- For small shafts on a live centre, where the turning tool has to come within 3.5 mm of the axis over the front 10 mm of this part.
- Centre holes: 60°, mouths up to 5 mm.
- Spindle socket: taper 1:5, 12.14 mm at the front face, which is the datum. A 7 mm cross hole starts 13.8 mm inside; the part must reach 1 to 3 mm into it so that a drift can push it out.
- Held and stopped by the taper only.
- Light work: 400 N across, 1,000 N along the axis.
- Up to 30 mm may stand out of the spindle.
- Runs at up to 4,000 rpm in coolant. One per set, 3,000 a year.

Tool room and bending pull against each other here. A 6 mm neck keeps the metal within 3 mm of the axis over the front 13 mm. With 400 N at the apex, it bends at about 250 MPa near the neck's root, and thrust adds 35 MPa. Hardened 100Cr6 takes that for light work.

An 8 mm radius blends the neck into the 12.8 mm stem over 6.5 mm. A square step there would concentrate the stress where the moment is still high.

The stem is 19 mm long at 1:5. It seats with 3.3 mm outside the socket and reaches 1.9 mm into the cross hole for the drift. The front ends 22.8 mm out.

The part is turned from bar, hardened to about 60 HRC and ground on stem and cone.

The model, in build123d:

```python
"""Fine point. z runs from the stem's small end toward the work; the spindle's front face lies at z = 15.7."""

from math import radians, sqrt, tan
from build123d import *

LEAD_IN = 0.7
POINT_ANGLE = 60  # for DIN 332 centre holes
STEM_D, STEM_L, STEM_TAPER = 12.8, 19, 1 / 5
STEM_END_D = STEM_D - STEM_L * STEM_TAPER
POINT_L = 38.5
FINE_NECK = (6, 8)


def cone_l(large, small=0, angle=POINT_ANGLE):
    return (large - small) / 2 / tan(radians(angle / 2))


def profile(*corners):
    """Half section through (diameter, z) corners; a third number is the radius of the arc that leads there."""
    with BuildSketch(Plane.XZ) as sketch:
        with BuildLine():
            for start, (d, z, *arc) in zip(corners, corners[1:] + corners[:1]):
                ends = (start[0] / 2, start[1]), (d / 2, z)
                RadiusArc(*ends, *arc) if arc else Line(*ends)
        make_face()
    return sketch.sketch


def rims(builder, *corners):
    """The circular edges at (diameter, z) corners."""
    return [edge for edge in builder.edges().filter_by(GeomType.CIRCLE) for d, z in corners
            if abs(edge.radius - d / 2) + abs(edge.arc_center.Z - z) < 1e-3]


def tip_blank(*head):
    """The taper stem, under a head given by its (diameter, z) corners."""
    with BuildPart() as tip:
        revolve(profile((0, 0), (STEM_END_D, 0), (STEM_D, STEM_L), *head), Axis.Z)
        chamfer(rims(tip, (STEM_END_D, 0)), LEAD_IN)
    return tip.part


def make_slim_point(neck, blend_r):
    blend_l = sqrt(blend_r ** 2 - (blend_r - (STEM_D - neck) / 2) ** 2)
    return tip_blank((neck, STEM_L + blend_l, blend_r), (neck, POINT_L - cone_l(neck)), (0, POINT_L))


result = make_slim_point(*FINE_NECK)
```
